- 50 a year, for an indoor robot's equipment box.
- Closes the front of the box and lets cooling air through, but no fingers (12 mm).
- Datum: centre line (u) and the lower end of the side plates' sloping front edges (v), in mm.
- It lies on those edges, whose outer faces are 304 apart. The deck above cuts its outer face at v = 244.6.
- M4 threads behind it at (±143, 70) and (±143, 190).
- Two 60 mm fans sit behind it at (±102, 112): bore 57, M4 on a 50 square, each drawing in 15 m³/h.
- A computer blows outward through an outlet 81 wide and 22 high, centred near (0, 186), about 12 behind the wall.
- Carries only the fans, 0.14 kg in all.

With only two small fans to carry, 3 mm phenolic laminate is enough, and a router cuts outline, slots and holes in one setting. The plate is 304 mm wide to cover the side plates' edges, and 243 mm high, which keeps it just clear of the deck.

Every air opening is a 7 mm slot: too narrow for a finger, wide enough for a 6 mm cutter. In front of each fan are five slots, 36 to 56 mm long, stepped to follow the round bore. They open 1,570 mm², so 15 m³/h enters at about 2.7 m/s.

The computer's air spreads before it reaches the wall. Nine slots 50 mm high at 16 mm pitch cover a field 135 mm wide, well past the outlet on every side, and open about 3,050 mm².

The part in CadQuery (millimetres):

```python
"""Front wall. The fans draw air in through its grilles, and the computer blows out through its vents"""

import cadquery as cq

CLEAR = {2: 2.4, 3: 3.4, 4: 4.5, 5: 5.5}
SIDES = (-1, 1)
SHEET = 3
HALF = 149  # to the side plates' inner faces
WALL_H = 243
BLOCK = 12
WALL_BLOCKS_V = (70, 190)
BLOCK_X = HALF - BLOCK / 2
VENTS, VENT_PITCH, VENT_W, VENT_L, VENT_V = 9, 16, 7, 50, 190
FAN_PITCH = 50
FAN_U = 102
FAN_V = 112
GRILLE_PITCH, GRILLE_L = 10, (36, 52, 56, 52, 36)
PANEL_W = 2 * (HALF + SHEET)


def grid(x_pitch, y_pitch, at=(0, 0)):
    return [(at[0] + sx * x_pitch / 2, at[1] + sy * y_pitch / 2) for sy in SIDES for sx in SIDES]


def pair(x_pitch, y_pitch, at=(0, 0)):
    return [(at[0] + s * x_pitch / 2, at[1] + s * y_pitch / 2) for s in SIDES]


def both_sides(holes):
    return [(s * x, y) for s in SIDES for x, y in holes]


WALL_BLOCKS = both_sides([(BLOCK_X, v) for v in WALL_BLOCKS_V])
FANS = pair(2 * FAN_U, 0, (0, FAN_V))
FAN_SCREWS = [p for at in FANS for p in grid(FAN_PITCH, FAN_PITCH, at)]


def grille(plate):
    """The slots in front of a fan."""
    for k, length in enumerate(GRILLE_L):
        u = (k - (len(GRILLE_L) - 1) / 2) * GRILLE_PITCH
        plate = (
            plate.pushPoints([(x + u, y) for x, y in FANS])
            .slot2D(length, VENT_W, 90)
            .cutThruAll()
        )
    return plate


plate = (
    cq.Workplane("XY")
    .box(PANEL_W, WALL_H, SHEET, centered=(True, False, False))
    .edges("|Z")
    .fillet(2)
    .pushPoints([((k - (VENTS - 1) / 2) * VENT_PITCH, VENT_V) for k in range(VENTS)])
    .slot2D(VENT_L, VENT_W, 90)
    .cutThruAll()
)
plate = grille(plate)
plate = plate.pushPoints(WALL_BLOCKS + FAN_SCREWS).circle(CLEAR[4] / 2).cutThruAll()

result = plate
```
